At each end of a gantry's two beams a shock absorber catches the bridge if its drives fail to brake. This part holds the absorber.

Datum: x from the absorber's axis, z from the beam's top face.
- Beam: a flat end face below z 0, with two M6 threads at x ±11, z -12, 14 deep.
- Absorber: M20 x 1.5, body 70 long, axis at z 39.5 and square to the end face. It is screwed in to depth and locked by a nut 30 across flats on the outside.

The bridge brings 12 J, and the absorber's stroke is 8 mm. That is 1.5 kN on average if one stop takes it all, so design for 2 kN, pushing away from the beam. 100 a year.

The push acts 51.5 mm above the screws, so this is a short plate in bending. I mill it from aluminium flat bar, 40 wide, 90 high and 14 thick, and anodise it.

At the screw line the two 6.6 holes leave 26.8 mm of width. There 2,000 x 51.5 / 875 makes 118 MPa, half of what 6061-T6 bears.

The plate reaches down to z -34, well below the screws. This foot presses on the beam while the screws pull: 2,000 x 73.5 / 22 = 6.7 kN, or 3.3 kN on each M6. A shorter foot would raise that.

The absorber's thread is cut straight into the plate. With 14 mm it has nine turns, and no separate nut is needed on the inner side. The corners are rounded to 4.

CAD program (FreeCAD, mm):

```python
"""Y end stop."""

import FreeCAD as App
import Part
from FreeCAD import Vector

AFT = Vector(0, 1, 0)


def pm(size, about=0):
    return (about - size, about + size)


CLEARANCE = {2: 2.4, 3: 3.4, 4: 4.5, 5: 5.5, 6: 6.6, 8: 9, 10: 11, 12: 13.5}
Y_RAIL_PAD = 4
Y_GUIDE = (15, 15, 34, 61, 28, 4.3)
BUFFER_D = 20
Y_STOP_SIZE = (40, 14)
Y_STOP_Z = (-34, 56)
Y_STOP_HOLES = [Vector(x, 0, -12) for x in pm(11)]
CARRIAGE_SIZE = (122, 150, 15)

Y_BUFFER_Z = Y_RAIL_PAD + Y_GUIDE[4] + CARRIAGE_SIZE[2] / 2  # over the beam's top face

width, t = Y_STOP_SIZE
bottom, top = Y_STOP_Z
stop = Part.makeBox(width, t, top - bottom, Vector(-width / 2, 0, bottom))
stop = stop.makeFillet(4, [e for e in stop.Edges if e.BoundBox.YLength > t / 2])

holes = [Part.makeCylinder(CLEARANCE[6] / 2, t, p, AFT) for p in Y_STOP_HOLES]
holes.append(Part.makeCylinder(BUFFER_D / 2, t, Vector(0, 0, Y_BUFFER_Z), AFT))
stop = stop.cut(holes)

result = stop
Part.show(result)
```
